Turning at 2,600 rpm, this cylinder block carries nine 16.97 mm steel pistons on a 35 mm radius through a 22 mm stroke. Distances run forward from the valve plate's face. The pistons' rear ends come within 6.5 mm of it, and the plane of their balls crosses the shaft at 72, where their side loads add up to 8 kN. The valve plate's openings are 6.5 wide on the same radius, and its flat face is 96 across. The shaft brings 179 Nm through a 17-tooth 16/32 spline, 28.4 over the tips, between 57 and 86. A spring of 40 mm outside diameter, 33.4 long when fitted, presses the block on the plate with 625 N; its other end pushes three 3 mm pins forward onto a ball of 34.08 bore that slides on the block. Cylinder pressure is 250 bar, 315 at peak. The case leaves a radius of 66, but only 50 under the control cylinder, which slants over the block, and 8,000 blocks are needed a year.

Hardened pistons can run directly in iron, so I turn the block from continuous-cast GJS-600 bar and need no liners. It is 96 mm across and 65 long, with a 34 mm sleeve in front. The fine-bored cylinders leave 6.9 mm between them and 4.5 outside. At 315 bar that outer wall sees about 31.5 x 17 / 9 = 60 MPa on average, and more at the bore.

The sleeve carries the broached, hardened spline, 22 mm long and centred 72 mm from the valve plate. The side loads then pass through its middle and don't tip the block. The ball slides on the outside of the sleeve, and the pins run in three holes beside it. The spring sits in a 42 mm room behind, held by a circlip.

On the lapped rear face a land 11 mm wide seals round the ports. Over half a turn, oil lifts on about 962 mm² and presses down on 1,021, so the block stays seated. Grooves vent the outer pads, which steady it.

The part in CadQuery (millimetres):

```python
"""Barrel.

z runs rearward from the front face that the sleeve stands on; the valve plate's face is at z = 65.
CROWN_X and BARREL_X count rearward from the pump's mounting face, 140 in front of the valve plate's face.
"""

import math
import cadquery as cq


def sin(degrees):
    return math.sin(math.radians(degrees))


def cos(degrees):
    return math.cos(math.radians(degrees))


def tan(degrees):
    return math.tan(math.radians(degrees))


BARREL_CLIP_GROOVE = 44.5
CLIP_SLOT = 1.85
SPLINE_MODULE, SPLINE_ANGLE = 25.4 / 16, 30
SPLINE_PLAY = 0.1
HUB_SPLINE = (17, 25.4, 28.9)  # teeth, root, tip
PISTONS = 9
PITCH_R = 35
BORE_D = 17
CROWN_X = 68  # where the plane of the pistons' balls meets the axis at full stroke
BARREL_X, BARREL_L, BARREL_D, HUB_D, HUB_L, SPRING_FLOOR = 75, 65, 96, 44, 7, 18
SLEEVE_D = 34
HUB_SPLINE_L = 22
HUB_BORE_D = 29.5
SLEEVE_Z = CROWN_X - HUB_SPLINE_L / 2 - BARREL_X  # the spline is centred on the crown, so the pistons' side load doesn't tip the barrel
CYLINDER_FLOOR, CYLINDER_STEP, CYLINDER_LEAD, SPRING_ROOM_D, BARREL_CLIP_AT = 59.5, 0.5, 0.3, 42, 60
LAND_W, LAND_H, KIDNEY_W, BARREL_PORT_ARC = 11, 1, 6.5, 16
PAD_GROOVE = 3.969  # parts the barrel's sealing land from the pads that steady it, and vents between them
PUSH_PINS = 3
PUSH_PIN_R = 18.8
PUSH_HOLE_D = 3.1
LAND = (PITCH_R - LAND_W / 2, PITCH_R + LAND_W / 2)  # on barrel and plate: so narrow that the oil between them doesn't lift them


def half_tooth(teeth, r):
    """Half the angle that an involute tooth takes up at a radius."""
    pressure = math.degrees(math.acos(SPLINE_MODULE * teeth / 2 * cos(SPLINE_ANGLE) / r))
    return 90 / teeth + math.degrees(tan(SPLINE_ANGLE) - tan(pressure)) - SPLINE_ANGLE + pressure


def spline_outline(spline, thicker=0):
    """Three corners to each flank: root, middle and tip."""
    teeth, root, tip = spline
    play = math.degrees(thicker / SPLINE_MODULE / teeth)
    flank = [(r, half_tooth(teeth, r) + play) for r in (root / 2, (root + tip) / 4, tip / 2)]
    tooth = [(r, -a) for r, a in flank] + flank[::-1]
    middles = [360 * (k + 0.5) / teeth for k in range(teeth)]
    return [(r * cos(middle + a), r * sin(middle + a)) for middle in middles for r, a in tooth]


def spline_wire(spline, thicker=0):
    teeth, root, tip = spline
    points = spline_outline(spline, thicker)
    wire = cq.Workplane("XY").moveTo(*points[0])
    for k in range(0, len(points), 6):
        wire = (
            wire.threePointArc(points[k + 1], points[k + 2])
            .radiusArc(points[k + 3], -tip / 2)
            .threePointArc(points[k + 4], points[k + 5])
            .radiusArc(points[(k + 6) % len(points)], -root / 2)
        )
    return wire.close()


def kidney(arc, width, z):
    """A slot on the pistons' pitch circle."""
    a, inner, outer = arc / 2, PITCH_R - width / 2, PITCH_R + width / 2
    end_x = PITCH_R * cos(a) - width / 2 * sin(a)
    end_y = PITCH_R * sin(a) + width / 2 * cos(a)
    return (
        cq.Workplane("XY", origin=(0, 0, z))
        .moveTo(inner * cos(a), -inner * sin(a))
        .threePointArc((end_x, -end_y), (outer * cos(a), -outer * sin(a)))
        .threePointArc((outer, 0), (outer * cos(a), outer * sin(a)))
        .threePointArc((end_x, end_y), (inner * cos(a), inner * sin(a)))
        .threePointArc((inner, 0), (inner * cos(a), -inner * sin(a)))
        .close()
    )


back, r, room, splined = BARREL_L - LAND_H, BARREL_D / 2, SPRING_ROOM_D / 2, SLEEVE_Z + HUB_SPLINE_L
barrel = (
    cq.Workplane("XZ")
    .polyline([(0, SLEEVE_Z), (SLEEVE_D / 2, SLEEVE_Z), (SLEEVE_D / 2, 0), (HUB_D / 2, 0), (HUB_D / 2, HUB_L), (r - 1, HUB_L),
               (r, HUB_L + 1), (r, BARREL_L - 1), (r - 1, BARREL_L), (LAND[0], BARREL_L), (LAND[0], back), (room, back),
               (room, SPRING_FLOOR), (HUB_BORE_D / 2, SPRING_FLOOR), (HUB_BORE_D / 2, splined), (0, splined)])
    .close()
    .revolve(360, (0, 0, 0), (0, 1, 0))
)

# groove around the sealing land, and vents between the pads
groove = cq.Workplane("XY", origin=(0, 0, back)).circle(LAND[1] + PAD_GROOVE).circle(LAND[1]).extrude(LAND_H)
vents = (
    cq.Workplane("XY", origin=(0, 0, back))
    .polarArray(r, 0, 360, PISTONS)
    .rect(r - LAND[1] + PAD_GROOVE, PAD_GROOVE)
    .extrude(LAND_H)
)
barrel = barrel.cut(groove).cut(vents)

# circlip groove
barrel = barrel.cut(
    cq.Workplane("XY", origin=(0, 0, BARREL_CLIP_AT)).circle(BARREL_CLIP_GROOVE / 2).extrude(-CLIP_SLOT)
)

# cylinders, with a lead at the mouth and a step at the floor
bore_r, step_r = BORE_D / 2, (BORE_D - CYLINDER_STEP) / 2
cylinder = (
    cq.Workplane("XZ")
    .polyline([(0, HUB_L), (bore_r + CYLINDER_LEAD, HUB_L), (bore_r, HUB_L + CYLINDER_LEAD),
               (bore_r, CYLINDER_FLOOR - CYLINDER_STEP), (step_r, CYLINDER_FLOOR - CYLINDER_STEP),
               (step_r, CYLINDER_FLOOR), (0, CYLINDER_FLOOR)])
    .close()
    .revolve(360, (0, 0, 0), (0, 1, 0))
    .val()
)
barrel = barrel.cut(
    cq.Workplane("XY").polarArray(PITCH_R, 0, 360, PISTONS).eachpoint(lambda loc: cylinder.moved(loc))
)

# push pin holes
barrel = barrel.cut(
    cq.Workplane("XY").polarArray(PUSH_PIN_R, 0, 360, PUSH_PINS).circle(PUSH_HOLE_D / 2).extrude(SPRING_FLOOR)
)

# ports
port = kidney(BARREL_PORT_ARC, KIDNEY_W, BARREL_L).extrude(CYLINDER_FLOOR - BARREL_L)
for k in range(PISTONS):
    barrel = barrel.cut(port.rotate((0, 0, 0), (0, 0, 1), 360 * k / PISTONS))

# hub spline
barrel = barrel.cut(spline_wire(HUB_SPLINE, SPLINE_PLAY).extrude(HUB_SPLINE_L, both=True))

result = barrel
```
